We need the end cap of a small air cylinder that opens a spring-shut gripper. Distances are from the shoulder in the cylinder body, outward.

- The body's bore is 35 mm outside the shoulder and 32 mm inside it.
- A bore circlip for 35 mm holds the cap, with its inner face 5 mm from the shoulder.
- With the air off, the piston rests on the cap in the plane of the shoulder, pressed by a 300 N spring. Its flat end is 30.6 mm across.
- Air comes in on the axis through a rotary fitting with an M5 thread, 4 mm long.
- Pressure is 0.69 MPa normally and 0.90 at most. The piston must lift at the normal pressure.
- 150 a year.

Circlip and shoulder leave 5 mm, so the cap is a 5 mm disc, turned from 6061-T6 bar, parted off and faced. At 34.9 mm across it slides into the bore. A groove 2.7 wide takes a 31 x 2 O-ring, squeezed by 0.35 mm.

The main point is how the piston starts. If two flat faces met, air could be held to the small hole in the middle. So I sink the inner face 1 mm over a diameter of 28. The piston then rests on a narrow rim and air reaches 616 mm² at once: 300 N / 616 mm² = 0.49 MPa, below the supply.

That leaves 4 mm of thickness for the M5 thread, the full length of the fitting's. At 0.90 MPa the thin middle sees about 1.24 x 0.9 x (17.5/4)² = 21 MPa, and about twice that at the edge of the hole. The inner edge is chamfered by 0.5 mm.

CAD program (build123d, mm):

```python
"""Gripper cap. Z runs inward along the axis: the body's shoulder is at z = 78.6, the circlip's inner face at z = 73.6."""

from build123d import *

RUN = 0.05  # running and locating fits
LEAD = 0.5  # lead-in chamfers and broken edges
GROOVE_W2 = 2.7
SEAL_DEPTH2 = 1.65  # groove depth for a 2 mm cord
LID_D = 35
LID_LOW = 73.6
LID_TOP = 78.6
LID_GROOVE_Z = 74.8
LID_RECESS = 28
DOWN = (Align.CENTER, Align.CENTER, Align.MAX)
NZ = (0, 0, -1)


def facing(point, out):
    """A place whose z axis points along out."""
    return Plane(origin=point, z_dir=out).location


def bored(points, out, d, depth, lead=0):
    """Flat-bottomed holes from a face that looks along out."""
    with Locations(*[facing(p, out) for p in points]):
        Cylinder(d / 2, depth, align=DOWN, mode=Mode.SUBTRACT)
        if lead:
            Cone(d / 2, d / 2 + lead, lead, align=DOWN, mode=Mode.SUBTRACT)


def half_section(points):
    """Half of a turned piece, from (diameter, z) corners."""
    with BuildSketch(Plane.XZ) as section:
        Polygon(*[(d / 2, z) for d, z in points], align=None)
    return section.sketch


def groove(d, floor, z, width):
    return [(d, z), (floor, z), (floor, z + width), (d, z + width)]


d = LID_D - 2 * RUN
with BuildPart() as cap:
    revolve(half_section([(0, LID_LOW), (d, LID_LOW), *groove(d, LID_D - 2 * SEAL_DEPTH2, LID_GROOVE_Z, GROOVE_W2), (d, LID_TOP - LEAD), (d - 2 * LEAD, LID_TOP),
                          (LID_RECESS, LID_TOP), (LID_RECESS, LID_TOP - 1), (0, LID_TOP - 1)]), Axis.Z)
    bored([(0, 0, LID_LOW)], NZ, 5, LID_TOP - LID_LOW)

result = cap.part
```
